This band carries a sensing glove's controller under the wrist and anchors its return cords. Lengths run from the middle of the back of the wrist, thumb side negative; widths from the centre line, elbow side positive.

- Fixed end: squeezed under a bar at +75.6 by two 2.2 mm screws at ±6.
- Tail: reaches the controller's outer face at −82 on a 167 mm wrist. There it holds on four 2.2 mm pegs with 3.4 heads, at −85.5 and −95, ±6, in a lane 20.6 wide under lips that leave 1.8.
- It adjusts for wrists of 160 to 190 and opens with one hand.
- Five studs with 4 mm necks stand at −12.5 to +37.5, 12.5 apart. They are pushed in from the skin side, with 6 mm collars.
- Two 0.8 mm cords loop through at −19 and +57, both at +6. A lace passes at +52, −7.
- The cords pull 6 N together.

One a glove, 100 a year, against skin.

The band has to stretch over peg heads and stud collars and still lie soft on skin, so it is silicone sheet, 1.5 thick and 20 wide, cut flat. A 2.2 mm hole opens by 55% to pass a 3.4 head, and a 4 mm stud hole by 50% for its collar.

Two rows of holes at ±6 repeat every 9.5 mm, the pegs' own spacing, so any two neighbouring pairs in the tail button on. Three steps out gives 167 + 28.5 = 196 mm, and one step in gives 158. The same rows supply the hole for one cord at −19. The other cord, the lace and the clamp's screws get holes of their own.

The tail runs 12 mm past its last holes as a tab with 6 mm corners, to be gripped and peeled off by one hand. In all the band is about 215 mm long. A cross slot and two fine surface lines complete it.

The part in CadQuery (millimetres):

```python
"""Wrist band."""

import math
import cadquery as cq

BAND_W = 20
BAND_T = 1.5
BAND_TOP_R, BAND_TOP_ANGLE, BAND_SIDE_R, BAND_FLAT = 33, 44, 19, 2
BAND_HOLE_D, BAND_HOLE_Y, BAND_HOLE_PITCH = 2.2, 6, 9.5
BAND_SEAM, BAND_SEAM_Y = 0.3, 4.2  # a line sets off each row of holes from the middle of the band
BAND_SLOT, BAND_SLOT_AT = (2.5, 12), (-3 * BAND_HOLE_PITCH, -2)  # it takes the place of one pair of holes
BAND_HOLES = range(-13, 5)
BAND_TAB, BAND_TAB_R, BAND_END = 12, 6, 3.5  # beyond the last holes of the tail and of the clamped end
STUD_PITCH = 12.5
STUD_PLACES = (-1, 0, 1, 2, 3)
STUD_NECK_D = 4
TETHER_HOLES = {"thumb": -2, "little": 6}
BOARD_L = 46
BOARD_T = 1
CELL = (32, 20, 6)
CELL_GAP = 1.5
CASE_PLAY, CASE_WALL, CASE_FLOOR, LID_T, HEADROOM = 0.4, 1.8, 1.2, 1.6, 5.2
CASE_EDGE_R = 3
CLAMP_Z = -5
LOOM_BAY = 7
TIE_HOLE_AT = (52, -7)


def station(track, s):
    """The place s along a track. A track is two lists of (length, bend), behind and ahead of its origin; a positive bend curves down."""
    x = z = slope = 0
    left = abs(s)
    for length, bend in (*track[s > 0], (math.inf, 0)):
        run = min(left, length)
        turn = math.radians(bend) * run / length
        chord = 2 * run / turn * math.sin(turn / 2) if turn else run
        x, z = x + chord * math.cos(slope + turn / 2), z - chord * math.sin(slope + turn / 2)
        slope, left = slope + turn, left - run
    way = 1 if s > 0 else -1
    return cq.Location((way * x, 0, z), (0, 1, 0), way * math.degrees(slope))


def spot(place, z=0):
    return cq.Vector(*(place * cq.Location((0, 0, z))).toTuple()[0])


def ribbon(track, start, end, low, high):
    """The side view of a band that follows a track, between two heights over it."""
    knots = [way * sum(length for length, _ in side[:i + 1])
             for way, side in zip((-1, 1), track) for i in range(len(side))]
    knots = [start, *sorted(s for s in knots if start < s < end), end]

    def point(s, height):
        p = spot(station(track, s), z=height)
        return cq.Vector(p.x, p.z, 0)

    outline = [*((s, low) for s in knots), *((s, high) for s in reversed(knots))]
    first = point(*outline[0])
    side_view = cq.Workplane("XZ").moveTo(first.x, first.y)
    for (a, h), (b, k) in zip(outline, outline[1:]):
        first, middle, last = point(a, h), point((a + b) / 2, (h + k) / 2), point(b, k)
        if (middle - (first + last) * 0.5).Length < 1e-6:
            side_view = side_view.lineTo(last.x, last.y)
        else:
            side_view = side_view.threePointArc((middle.x, middle.y), (last.x, last.y))
    return side_view.close()


def bent(radius, angle, thickness):
    """A stretch of track along the middle of a sheet that is bent to an inner radius."""
    return math.radians(abs(angle)) * (radius + thickness / 2), angle


CASE_BOTTOM, LID_TOP = -CELL_GAP - CELL[2] - CASE_FLOOR, BOARD_T + HEADROOM + LID_T
CASE_START = -BOARD_L / 2 - CASE_PLAY - CASE_WALL
CASE_END = LOOM_BAY - CASE_START
BAND_BACK = [bent(BAND_TOP_R, BAND_TOP_ANGLE, BAND_T), (BAND_FLAT, 0)]
WRIST_HALF = [*BAND_BACK, bent(BAND_SIDE_R, 180 - BAND_TOP_ANGLE, BAND_T)]
WRIST_SIDE = spot(station((WRIST_HALF, WRIST_HALF), sum(length for length, _ in BAND_BACK)), z=-BAND_SIDE_R - BAND_T / 2)  # the centre of that side's arc
BOARD_AT = WRIST_SIDE + cq.Vector(BAND_SIDE_R - CASE_END, 0, -BAND_SIDE_R - LID_TOP)


def band_track():
    """On the thumb's side it runs along the tangent from the wrist to the case's lower edge; on the other it hangs straight."""
    to_edge = BOARD_AT + cq.Vector(CASE_START + CASE_EDGE_R + WRIST_SIDE.x, 0, CASE_BOTTOM + CASE_EDGE_R - WRIST_SIDE.z)
    drop = math.sqrt(to_edge.Length ** 2 - (BAND_SIDE_R - CASE_EDGE_R) ** 2)
    lean = math.degrees(math.atan2(-to_edge.z, -to_edge.x) - math.atan2(drop, BAND_SIDE_R - CASE_EDGE_R))
    return ([*BAND_BACK, bent(BAND_SIDE_R, 90 - BAND_TOP_ANGLE + lean, BAND_T), (drop, 0), bent(CASE_EDGE_R, 90 - lean, BAND_T)],
            [*BAND_BACK, bent(BAND_SIDE_R, 90 - BAND_TOP_ANGLE, BAND_T)])


BAND_TRACK = band_track()
BAND_CLAMPED_AT = sum(length for length, _ in BAND_TRACK[1]) + BAND_SIDE_R + LID_TOP - CLAMP_Z
BAND_FROM, BAND_TO = BAND_HOLES[0] * BAND_HOLE_PITCH - BAND_TAB, BAND_CLAMPED_AT + BAND_END
BAND_HOLE_PAIRS = [*(k * BAND_HOLE_PITCH for k in BAND_HOLES), BAND_CLAMPED_AT]
BAND_HOLES_AT = [*((s, side * BAND_HOLE_Y) for s in BAND_HOLE_PAIRS if s != BAND_SLOT_AT[0] for side in (-1, 1)),
                 TIE_HOLE_AT, (TETHER_HOLES["little"] * BAND_HOLE_PITCH, BAND_HOLE_Y)]
BAND_SEAM_SPAN = (BAND_SLOT_AT[0] - BAND_HOLE_PITCH, TIE_HOLE_AT[0] - BAND_HOLE_PITCH)

band = ribbon(BAND_TRACK, BAND_FROM, BAND_TO, -BAND_T / 2, BAND_T / 2).extrude(BAND_W / 2, both=True)
tail = spot(station(BAND_TRACK, BAND_FROM))
band = band.faces(cq.selectors.NearestToPointSelector(tail.toTuple())).edges("|Z").fillet(BAND_TAB_R)

holes = (
    cq.Workplane()
    .pushPoints([station(BAND_TRACK, s) * cq.Location((0, y, 0)) for s, y in BAND_HOLES_AT])
    .cylinder(2 * BAND_T, BAND_HOLE_D / 2)
)
stud_holes = (
    cq.Workplane()
    .pushPoints([station(BAND_TRACK, k * STUD_PITCH) for k in STUD_PLACES])
    .cylinder(2 * BAND_T, STUD_NECK_D / 2)
)
slot = (
    cq.Workplane(cq.Plane(station(BAND_TRACK, BAND_SLOT_AT[0]) * cq.Location((0, BAND_SLOT_AT[1], 0))))
    .slot2D(BAND_SLOT[1], BAND_SLOT[0], 90)
    .extrude(BAND_T, both=True)
)
band = band.cut(holes).cut(stud_holes).cut(slot)

seam = ribbon(BAND_TRACK, *BAND_SEAM_SPAN, BAND_T / 2 - BAND_SEAM, BAND_T).extrude(BAND_SEAM / 2, both=True)
for side in (-1, 1):
    band = band.cut(seam.translate((0, side * BAND_SEAM_Y, 0)))

result = band
```
